A circuit board in a closed metal plug has to lose heat downward into the shell, and nothing else holds the board up against its seats.
- Gap between the board's underside and the shell's floor: 1.35 mm. A seat cast on the floor leaves 0.8 mm for the part, with casting scatter. The seat's pocket is 9.4 x 4.4 mm and 0.2 deep, centred at x 29.9, y 0.
- Heat sources on the board's top, x from the cage stop: laser and photodiode at x 26.4, y ±0.9; an amplifier next to them; a 3 x 3 driver chip of 0.55 W centred at x 32.9, y 0. Together about 0.75 W.
- Between the chip's top and the upper shell lies a 3 x 3 pad of filled silicone, 1 mm thick and squeezed to 0.8. It takes some of the chip's heat and pushes the board down.
- Free floor round the seat: x 20 to 36, y ±4.5.
- The part must push the board upward at all times without bowing the thin shell.
- The board's underside is flat there, with copper under solder mask.
- Laid in by hand or by a placing head. 400,000 a year.

The gap varies and the part must push, so it has to be soft as well as conductive. Filled silicone sheet of 3 W/(m K) does both.

I take 1 mm sheet, which the 0.8 gap squeezes by a fifth. That keeps contact when the castings scatter, at an estimated 7 N, still to be tested. The pad on the chip has a quarter of the area and the same squeeze, so it pushes back with about 2 N, and some 5 N remain to hold the board up.

In plan it is 9 x 4 mm. Centred at x 29.9 it reaches from x 25.4 to 34.4, so one piece lies under the dies, the amplifier and the whole chip. The 4 mm width covers the chip with 0.5 to spare on each side. Its resistance is 0.8/(3 x 35.8) in mm and W/(m K), or 7.4 K/W: less than 6 K if all 0.75 W went through it evenly. But most of the heat comes from the chip. If the board didn't spread it at all, 0.55 W would cross the 9 mm² under the chip, at 0.8/(3 x 9) or 30 K/W, and make 16 K. The board's copper brings that down, by how much is still to be measured.

A flat outline is cut with a steel-rule die, and corners of 0.5 radius suit the bent rule and don't lift when the pad is handled.

The part in FreeCAD (millimetres):

```python
"""Lower thermal pad, unsqueezed.

The origin is the centre of its underside, which lies at x 29.9 from the cage stop; +z points to the board.
"""

import FreeCAD as App
import Part
from FreeCAD import Vector

PAD_T = 1
PAD_R = 0.5
LOW_PAD_LENGTH = 9
LOW_PAD_WIDTH = 4

pad = Part.makeBox(
    LOW_PAD_LENGTH,
    LOW_PAD_WIDTH,
    PAD_T,
    Vector(-LOW_PAD_LENGTH / 2, -LOW_PAD_WIDTH / 2, 0),
)
upright_edges = [e for e in pad.Edges if abs(e.tangentAt(e.FirstParameter).z) > 0.99]
result = pad.makeFillet(PAD_R, upright_edges)

Part.show(result)
```
